Four of these carry a titrator's docking plate on its drive head, through the plastic cover between them. They must also align plate and head, because a piston rod passes both.

Heights are from the head's top face.
- Head: M4 thread in a recess 7 mm across and 2.3 mm deep.
- Cover: from 20 to 25 mm up, with a hole of 7.4 mm that narrows to 7.3. It needs support from below.
- Plate: underside at 25 mm, with a recess 7 mm across and 2 mm deep and a 4.5 mm hole. An M4 × 45 countersunk screw comes down through it.

The plate bears about 25 N of unit and reagent. With a blocked tip the piston lifts it, with up to 240 N at one post. The plastic must not carry the clamping force, or the plate will settle. Make 8,000 a year; reagent vapour is possible.

The screw must clamp metal on metal, so the post has to reach from the head to the floor of the plate's recess, 27 mm up. With 2 mm in the head's recess it is 29 mm long.

Brass turns quickly and does not rust. Both pilots and the bore are turned on one axis. The pilots are 6.96 mm, which leaves 0.04 mm in the 7 mm recesses and so aligns plate and head. The bore of 4.3 mm clears the screw.

The middle is 9 mm across and 19.8 mm long. Its lower shoulder stands on the head, so the pilot stays 0.3 mm clear of the recess's floor. The upper shoulder supports the cover. The upper pilot is 7.2 mm long: 5.2 through the cover and its play, and 2 into the plate, where its end takes the clamping force.

The 240 N of lift pulls on the screw and only relieves the post. The cover is located but not squeezed. It is 5 mm thick, and a middle of 20 mm would leave it a gap of exactly 5 mm: one moulded 0.1 mm too thick would take clamping force before the post does. With 19.8 mm the gap is 25 - 19.8 = 5.2 mm, so the cover has 0.2 mm of play, and even that thick one keeps 0.1 mm.

The part in FreeCAD (millimetres):

```python
"""Deck post. z = 0 is its lower end, 2 mm below the head's top face."""

import FreeCAD as App
import Part
from FreeCAD import Vector

EDGE = 0.3  # broken edge of turned pieces
DECK_Z = 150
HEAD_Z = 113
HEAD_T = 12
HEAD_TOP = HEAD_Z + HEAD_T
POST_L, COVER_PLAY = 20, 0.2  # from the head up to the cover; the shoulder stays so far below it, and the cover is never clamped
POST_D, POST_BORE, POST_PILOT_D, POST_PILOT_L = 9, 4.3, 7, 2  # the posts reach through the cover, and locate the docking plate on the head

POST_TOP = DECK_Z - HEAD_TOP + 2 * POST_PILOT_L


def make_deck_post():
    pilots = Part.makeCylinder((POST_PILOT_D - 0.04) / 2, POST_TOP)
    body = Part.makeCylinder(POST_D / 2, POST_L - COVER_PLAY, Vector(0, 0, POST_PILOT_L))
    bore = Part.makeCylinder(POST_BORE / 2, POST_TOP)
    post = pilots.fuse(body).cut(bore).removeSplitter()

    # the rims of the body and of both ends, inside and outside
    rims = [
        e for e in post.Edges
        if isinstance(e.Curve, Part.Circle)
        and (abs(e.Curve.Radius - POST_D / 2) < 1e-4
             or abs(e.Curve.Center.z) < 1e-4
             or abs(e.Curve.Center.z - POST_TOP) < 1e-4)
    ]
    return post.makeChamfer(EDGE, rims)


result = make_deck_post()
Part.show(result)
```
